Two opposed racks of module 1 and 20° pressure angle, their pitch lines 10 mm from the axis, turn this part and the tool flange on it through 180°; 1,500 are needed a year. With z = 0 at mid-rack, it runs in bearings of 25.4 mm bore at z = 11.8 to 16.6 and 17 mm bore at −14.6 to −9.6, passes a lip-free housing seal of 35 mm bore at z = 18.1, and meets the flange at z = 20.5 with a Ø20 × 3 mm spigot, a 20.5 × 1 mm O-ring round it, M3 screws at y = ±14.5 and a Ø3 dowel at x = 14.3, while a fixed Ø13.7 air stem with seals up to Ø14.4 passes through it. It carries 4 N m, up to 330 N on one mesh, and 800 N of pull or 10 N m of tilt, in grease.

Gear, shaft and head are one piece, so the torque crosses no joint before the flange. The head blocks a hob, so the teeth are cut on a gear shaper, which runs out into a Ø17.3 neck with 1 mm fillets.

Twenty teeth give the 10 mm pitch radius. The Ø14.4 bore leaves 1.55 mm under the tooth roots. At the neck, 4 N m gives 4,000 × 8.65/4,570 = 8 MPa of shear. The thinnest section is the retaining-ring groove, Ø16.2 outside: 800 N over 43 mm² is 19 MPa.

16MnCr5 gives hard teeth while the ends stay tough, provided that they are masked from carburising: the wall at the ring groove is only 0.9 mm. The upper journal is a press fit and the lower one slides, so the pinion can be withdrawn by hand. Its lower shoulder stops 0.5 mm short of the bearing, leaving a shim to set the end play. The dowel slot is radial, so the dowel sets only the angle and the spigot does the centring.

The part in CadQuery (millimetres):

```python
"""Pinion."""

import math
import cadquery as cq

EDGE = 0.3  # broken edges
RAMP, RAMP_ANGLE = 0.35, 30  # the lead-in where a seal is pushed home
RAMP_SLOPE = math.tan(math.radians(RAMP_ANGLE))
SMALL_SEAL_H = 0.8  # for a 1 cord at rest
MODULE, TEETH, PRESSURE_ANGLE, BACKLASH = 1, 20, 20, 0.06
PITCH_R = MODULE * TEETH / 2
TIP_R, ROOT_R = PITCH_R + MODULE, PITCH_R - 1.25 * MODULE
RACK_PITCH = math.pi * MODULE
HEIGHT = 42
AXIS_Z = 22
OUTER_SEAL_BORE = 35
UPPER_BEARING_BORE, UPPER_BEARING_WIDTH, UPPER_SHOULDER = 25.4, 4.762, 11.8  # shoulders count from mid-rack, this one up and the lower one down
LOWER_BEARING_BORE, LOWER_BEARING_WIDTH, LOWER_SHOULDER = 17, 5, 9.6  # 71803
UPPER_FACE, LOWER_FACE = UPPER_SHOULDER + UPPER_BEARING_WIDTH, LOWER_SHOULDER + LOWER_BEARING_WIDTH
UPPER_JOURNAL_D = UPPER_BEARING_BORE + 0.01
LOWER_JOURNAL_D = LOWER_BEARING_BORE - 0.01
FLANGE_GAP = 0.5
FLANGE_Z = HEIGHT + FLANGE_GAP
PILOT_D, PILOT_H = 20, 3  # its spigot in the pinion's head
FLANGE_SCREWS = [(0, -14.5), (0, 14.5)]
DOWEL_X = 14.3
DOWEL_D = 3
FACE_WIDTH, PINION_SHOULDER_D = 13, 19.5
PINION_END, PINION_TOP = -17.1, FLANGE_Z - AXIS_Z  # from the middle of the teeth
PINION_PLAY = 0.5  # its shoulder stays clear of the lower bearing, so that the shim alone sets the pair
PINION_BORE = 14.4  # the rotary seals pass it untouched
PINION_NECK_D, PINION_NECK_R = 17.3, 1  # run-out for the shaper cutter
ABUTMENT_D, ABUTMENT_H = 28.6, 0.3  # touches the upper bearing's inner ring only
PINION_HEAD_D, PINION_HEAD_T = OUTER_SEAL_BORE, PINION_TOP - UPPER_FACE - ABUTMENT_H
PILOT_SEAT_D, PILOT_SEAT_DEPTH = PILOT_D, PILOT_H + 0.2  # H7
JOINT_GROOVE_D = 23
HEAD_TAPPED_D, HEAD_TAPPED_DEPTH = 3, PINION_TOP - UPPER_FACE
DOWEL_SLOT_W, DOWEL_SLOT_L, DOWEL_SLOT_H = DOWEL_D + 0.02, 3.8, 2.5  # radial, so that the dowel only clocks the flange; in line with a tooth
BEARING_SHIM_T = 0.3
SHAFT_CLIP_T, SHAFT_CLIP_GROOVE, SHAFT_CLIP_SLOT = 1, 16.2, 1.1  # DIN 471, 17 x 1


def polar(r, angle):
    return r * math.cos(math.radians(angle)), r * math.sin(math.radians(angle))


def turned(points):
    """A turned shape, from its (diameter, z) corners."""
    return cq.Workplane("XZ").polyline([(d / 2, z) for d, z in points]).close().revolve(360, (0, 0), (0, 1))


def groove(d, floor_d, start, width):
    """The four corners of a turned groove."""
    return [(d, start), (floor_d, start), (floor_d, start + width), (d, start + width)]


def tooth_gap(start, height):
    """The involute gap between two teeth of the pinion, along +x."""
    base = PITCH_R * math.cos(math.radians(PRESSURE_ANGLE))
    involute = lambda r: math.degrees(math.tan(math.acos(base / r)) - math.acos(base / r))
    half = lambda r: math.degrees((RACK_PITCH / 2 + BACKLASH) / 2 / PITCH_R) + involute(r) - involute(PITCH_R)
    radii = [base + (TIP_R + 0.2 - base) * (k / 5) ** 1.5 for k in range(6)]
    left = [polar(r, half(r)) for r in radii]
    right = [polar(r, -half(r)) for r in reversed(radii)]
    return (
        cq.Workplane("XY", origin=(0, 0, start))
        .moveTo(*polar(ROOT_R, half(base)))
        .lineTo(*left[0])
        .spline(left[1:], includeCurrent=True)
        .lineTo(*right[0])
        .spline(right[1:], includeCurrent=True)
        .lineTo(*polar(ROOT_R, -half(base)))
        .threePointArc((ROOT_R, 0), polar(ROOT_R, half(base)))
        .close()
        .extrude(height)
    )


SHAFT_CLIP_AT = -LOWER_FACE - BEARING_SHIM_T - SHAFT_CLIP_T
TOOTH_TAPER = TIP_R - PINION_SHOULDER_D / 2  # leads the teeth into the racks
TEETH_END = FACE_WIDTH / 2 + PINION_NECK_R
PINION_OUTLINE = [(LOWER_JOURNAL_D - 2 * EDGE, PINION_END), (LOWER_JOURNAL_D, PINION_END + EDGE),
                  *groove(LOWER_JOURNAL_D, SHAFT_CLIP_GROOVE, SHAFT_CLIP_AT, SHAFT_CLIP_SLOT),
                  (LOWER_JOURNAL_D, PINION_PLAY - LOWER_SHOULDER), (PINION_SHOULDER_D, PINION_PLAY - LOWER_SHOULDER),
                  (PINION_SHOULDER_D, -FACE_WIDTH / 2 - TOOTH_TAPER), (2 * TIP_R, -FACE_WIDTH / 2), (2 * TIP_R, FACE_WIDTH / 2),
                  (PINION_NECK_D, FACE_WIDTH / 2), (PINION_NECK_D, UPPER_SHOULDER),
                  (UPPER_JOURNAL_D - 2 * EDGE, UPPER_SHOULDER), (UPPER_JOURNAL_D, UPPER_SHOULDER + EDGE), (UPPER_JOURNAL_D, UPPER_FACE),
                  (ABUTMENT_D, UPPER_FACE), (ABUTMENT_D, PINION_TOP - PINION_HEAD_T),
                  (PINION_HEAD_D - 2 * RAMP, PINION_TOP - PINION_HEAD_T), (PINION_HEAD_D, PINION_TOP - PINION_HEAD_T + RAMP / RAMP_SLOPE),
                  (PINION_HEAD_D, PINION_TOP - EDGE), (PINION_HEAD_D - 2 * EDGE, PINION_TOP)]
JOINT_FLOOR, PILOT_FLOOR = PINION_TOP - SMALL_SEAL_H, PINION_TOP - PILOT_SEAT_DEPTH
PINION_RECESS = [(JOINT_GROOVE_D, PINION_TOP), (JOINT_GROOVE_D, JOINT_FLOOR), (PILOT_SEAT_D + 2 * EDGE, JOINT_FLOOR), (PILOT_SEAT_D, JOINT_FLOOR - EDGE),
                 (PILOT_SEAT_D, PILOT_FLOOR), (PINION_BORE + 2 * EDGE, PILOT_FLOOR), (PINION_BORE, PILOT_FLOOR - EDGE)]
PINION_MOUTH = [(PINION_BORE, PINION_END + EDGE), (PINION_BORE + 2 * EDGE, PINION_END)]

pinion = (
    turned(PINION_OUTLINE + PINION_RECESS + PINION_MOUTH)
    .edges("%CIRCLE")
    .filter(lambda e: abs(2 * e.radius() - PINION_NECK_D) < 0.01)
    .fillet(PINION_NECK_R)
)

gap = tooth_gap(-LOWER_SHOULDER, LOWER_SHOULDER + TEETH_END)
gaps = [gap.rotate((0, 0, 0), (0, 0, 1), (k + 0.5) * 360 / TEETH).val() for k in range(TEETH)]
pinion = pinion.cut(cq.Workplane("XY").newObject(gaps))

pinion = (
    pinion.copyWorkplane(cq.Workplane("XY", origin=(0, 0, PINION_TOP)))
    .pushPoints(FLANGE_SCREWS)
    .circle(HEAD_TAPPED_D / 2)
    .cutBlind(-HEAD_TAPPED_DEPTH)
    .pushPoints([(DOWEL_X, 0)])
    .slot2D(DOWEL_SLOT_L, DOWEL_SLOT_W)
    .cutBlind(-DOWEL_SLOT_H)
)

result = pinion
```
